- Two of these hold a pressed row of battery cells together for life.
- They go round two end plates, whose outer faces are 446 mm apart in the finished row. The plates are 163 mm wide and 90 mm high, with R5 outer corners.
- Two upright beads stand 0.3 mm proud of each plate's outer face. Two seats, 16.2 mm wide, are cut across them down to the face, centred 16 mm from the plate's lower and upper ends.
- The row pushes outwards with 2 kN when new; allow 3 kN.
- The next row's end plates are only 3 mm away, and that gap holds the straps of both rows.
- Between the plates, insulated cells lie 1 mm inside the straps' line. They must not be touched or cut.
- Fitted while the row is in a press. 160,000 a year.

With 3 mm for two rows' straps there is no room for a buckle or a screw, so each strap is a closed loop. It is bent from round-edged 304 strip and butt welded on one long side. Pushed over the row while the press holds it short, it comes taut when the press opens.

The strip is 15.875 x 0.8 mm. Two rows' straps take 1.6 of the 3 mm. At 3 kN each of the four legs carries 750 N over 12.7 mm², or 59 MPa, so stainless strip has ample reserve.

Inside, the loop measures 445.8 x 163 mm with R5 corners. It follows the end plates, is 0.2 mm short of the row, and runs straight past the cells without touching them. The 0.3 mm edge rounding protects the cells' insulation if a strap brushes them on its way over. The width leaves 0.3 mm of play in the seats.

The model, in build123d:

```python
"""Strap. A butt-welded loop of round-edged strip that keeps 2 kN on the stack and touches only the end plates; drawn unstretched."""

from build123d import *

FILM = 0.5
CELLS = 8
CELL = (50, 160, 115.5)
PAD_T = 2
PITCH = CELL[0] + PAD_T
CELLS_L = CELLS * PITCH - PAD_T
STRAP_PLAY = 1
END = (14, CELL[1] + 2 * (FILM + STRAP_PLAY), 90)
END_R = 5
END_X = CELLS_L / 2 + PAD_T + END[0] / 2
STRAP_W = 15.875
STRAP_T = 0.8
STRAP_EDGE = 0.3
STRAP_STRETCH = 0.2
STRAP_L = 2 * END_X + END[0] - STRAP_STRETCH
CUT = Mode.SUBTRACT
MIDDLE = [(0, 0)]


def rects(w, h, r=0, z=0, at=MIDDLE, plane=Plane.XY):
    with BuildSketch(plane.offset(z)) as s:
        with Locations(*at):
            RectangleRounded(w, h, r) if r else Rectangle(w, h)
    return s.sketch


with BuildPart() as p:
    extrude(rects(STRAP_L + 2 * STRAP_T, END[1] + 2 * STRAP_T, END_R + STRAP_T), STRAP_W)
    extrude(rects(STRAP_L, END[1], END_R), STRAP_W, mode=CUT)
    fillet(p.edges().filter_by(Axis.Z, reverse=True), STRAP_EDGE)

result = p.part
```
